Please design the beam that hangs a helicopter's battery bay under its upper frame. Three identical ones share the load; that makes 360 a year.

Measured from the centre plane (y) and the ground (z), in mm:
- Upper frame: two 2 mm plates with inner faces at y = ±28 and lower edges at z = 388. One M4 screw each, z = 395.5.
- Bay: two 2 mm plates with inner faces at y = ±74 and top edges at z = 378. One M4 screw each, z = 373.5.
- Body skin: its lap strip has inner faces at y = ±83.85. One M3 screw each side, z = 383.5, used on two of the three beams.
- The battery's top passes below at z = 363, and the heads of two screws on it at z = 365. Equipment trays start at z = 405.

Some 13 kg hangs from the three beams. At 3 g that is 64 N per beam end; take 100 N, since they won't share evenly. Screws are undone for service.

Three pairs of faces at three widths have to be parallel to each other and threaded, so the beam is milled from 6061 plate. It is 8 mm thick, which leaves 2 mm each side of an M4 thread.

The outline steps with its neighbours. The middle rises to z = 403 between the frame plates, the body reaches the bay plates, and small ears above them meet the skin's strip. It stays 6 mm above the battery, 4 mm above the screw heads on it, and 2 mm below the trays. Shallow reliefs at the inner corners keep the plates' edges from touching before their faces do.

A window in the middle and a slot on each side lighten it. The thinnest chord is the 3 mm of metal above a slot, under the frame plate. With 100 N acting 44 mm away, the chords pull at 14 MPa. If that chord took all the shear, bending would add 100 x 13 / 12 = 108, so 122 MPa at most, less than half the yield strength.

The M4 threads are 9.5 mm deep, because aluminium threads that are reopened need length.

The model, in build123d:

```python
"""Cross beam."""

import math
from build123d import *

SKIN = 2.0
GLUE_GAP = 0.15
BELLY_HALF = 88
SILL_SCREW_Z = 383.5
FRAME_Y = 28
BAY_Y = 74
BEAM_T = 8
BEAM_Z = (369, 378, 388, 403)
BEAM_SCREW_Z = (373.5, 395.5)
COARSE = {3: 0.5, 4: 0.7, 5: 0.8, 6: 1.0}
X = Vector(1, 0, 0)
Y = Vector(0, 1, 0)
SIDES = (1, -1)  # right, left
ON_BASE = (Align.CENTER, Align.CENTER, Align.MIN)


def facing(point, way):
    """A place whose z points along way."""
    return Location(Plane(Vector(point), z_dir=Vector(way)))


def outline(points):
    """A face through corners (x, y), or (x, y, radius) where they are round."""
    corners, ends = [Vector(*p[:2]) for p in points], []
    for k, here in enumerate(corners):
        radius = points[k][2] if len(points[k]) > 2 else 0
        back, on = (corners[k - 1] - here).normalized(), (corners[(k + 1) % len(corners)] - here).normalized()
        half = math.radians(back.get_angle(on)) / 2
        reach = radius / math.tan(half)
        ends.append([here + back * reach, here + (back + on).normalized() * (radius / math.sin(half) - radius), here + on * reach] if radius else [here])
    edges = []
    for a, b in zip(ends, ends[1:] + ends[:1]):
        if len(a) > 1:
            edges.append(Edge.make_three_point_arc(*a))
        edges.append(Edge.make_line(a[-1], b[0]))
    face = Face(Wire(edges))
    return face if face.normal_at().Z > 0 else -face


def along(points, x0, x1):
    """An end outline (y, z), drawn out from x0 to x1."""
    return Solid.extrude(Pos(x0, 0, 0) * (Plane.YZ * outline(points)), X * (x1 - x0))


def both_sides(half):
    """The whole of an outline that is given to one side of its second axis."""
    return half + [(-p[0], *p[1:]) for p in half[::-1]]


def boss(at, way, d, length, mode=Mode.ADD):
    with Locations(facing(at, way)):
        Cylinder(d / 2, length, align=ON_BASE, mode=mode)


def drill(at, way, d, depth):
    boss(at, way, d, depth, Mode.SUBTRACT)


def tap(at, way, d, depth):
    """A blind thread, with its core hole three pitches deeper."""
    drill(at, way, d, depth)
    drill(at, way, d - COARSE[d], depth + 3 * COARSE[d])


low, step, shoulder, top = BEAM_Z
ear = BELLY_HALF - 2 * SKIN - GLUE_GAP
with BuildPart() as part:
    add(along(both_sides([(BAY_Y, low), (BAY_Y, step + 2, 1.6), (BAY_Y + 5, step + 2), (BAY_Y + 7, step), (ear, step), (ear, shoulder), (FRAME_Y + 5, shoulder), (FRAME_Y + 3, shoulder - 2), (FRAME_Y, shoulder - 2, 1.6), (FRAME_Y, top)]), -BEAM_T / 2, BEAM_T / 2))
    with BuildSketch(Plane.YZ):
        with Locations((0, 386)):
            RectangleRounded(26, 25, 5)
        with Locations((-39, 378), (39, 378)):
            SlotOverall(40, 10)
    extrude(amount=BEAM_T, both=True, mode=Mode.SUBTRACT)
    for side in SIDES:
        tap((0, side * BAY_Y, BEAM_SCREW_Z[0]), -Y * side, 4, 9.5)
        tap((0, side * FRAME_Y, BEAM_SCREW_Z[1]), -Y * side, 4, 9.5)
        tap((0, side * ear, SILL_SCREW_Z), -Y * side, 3, 7)

result = part.part
```
